- Needed: a seal between a sweeping robot's pick-up and the floor, just ahead of the dirt bin's mouth. Dust must not slip under, and air must come in from the front.
- Measured from the floor and the centre line.
- Ahead: a steel flange, 430 wide, from 16 to 43 high.
- Behind: a steel frame, 632 wide, lower edge at 16; its mouth is 372 wide with a sill at 41.
- Four M5 screws join the two at 60 and 180 either side of the middle, 26 high. Steel spacers, 10 across and 2.5 long, keep the faces apart. The screws can be set 2 up or down.
- Motion: drags over concrete with joints, at 0.3 m/s near obstacles and at most 1.7 m/s, the motors' top speed.
- 100 a year; a wearing part.

A wearing part between two flat faces should be a plain strip. This one is cut from 3 mm natural rubber sheet, which bends over joints and stands up to grit.

It is 500 mm long, so it overlaps the 372 mm mouth by 64 mm at each end. It reaches from 0.1 mm above the floor to 40 mm, 1 mm under the mouth's sill, where it can't catch dirt on its way in. Fine dust would slip through that 0.1 mm, so the pick-up is set down on its screws until the edge lies on the floor. The lowest 16 mm hang free below the steel and bend back as the robot drives. As the edge wears, the other 1.9 mm of the screws' setting brings it down again.

The spacers are 2.5 mm long and the sheet is 3 mm. The screws therefore clamp steel firmly and squeeze the rubber by a sixth, enough to seal. The four holes are 9.7 mm for 10 mm spacers, so the spacers stay in place while the pick-up is offered up.

CAD program (build123d, mm):

```python
"""Skirt."""

from build123d import *

SKIRT_T, SKIRT_Y, SKIRT_Z = 3, 250, (0.1, 40)
SKIRT_SPACER = (5.3, 10, 2.5)
SPACER_GRIP = 0.3  # the rubber's holes are so much smaller, and keep the spacers while the pick-up is fitted
PAN_SCREW_Z = 26
PAN_SCREW_Y = (-180, -60, 60, 180)


def shape(points):
    """A polygon that faces up, whichever way round its corners are given."""
    area = sum(a[0] * b[1] - b[0] * a[1] for a, b in zip(points, [*points[1:], points[0]]))
    with BuildSketch() as flat:
        Polygon(*(points if area > 0 else points[::-1]), align=None)
    return flat.sketch


def span(x0, x1, y0, y1):
    return shape([(x0, y0), (x1, y0), (x1, y1), (x0, y1)])


with BuildPart() as skirt:
    with BuildSketch(Plane.YZ):
        add(span(-SKIRT_Y, SKIRT_Y, *SKIRT_Z))
        with Locations(*[(y, PAN_SCREW_Z) for y in PAN_SCREW_Y]):
            Circle((SKIRT_SPACER[1] - SPACER_GRIP) / 2, mode=Mode.SUBTRACT)
    extrude(amount=SKIRT_T)

result = skirt.part
```
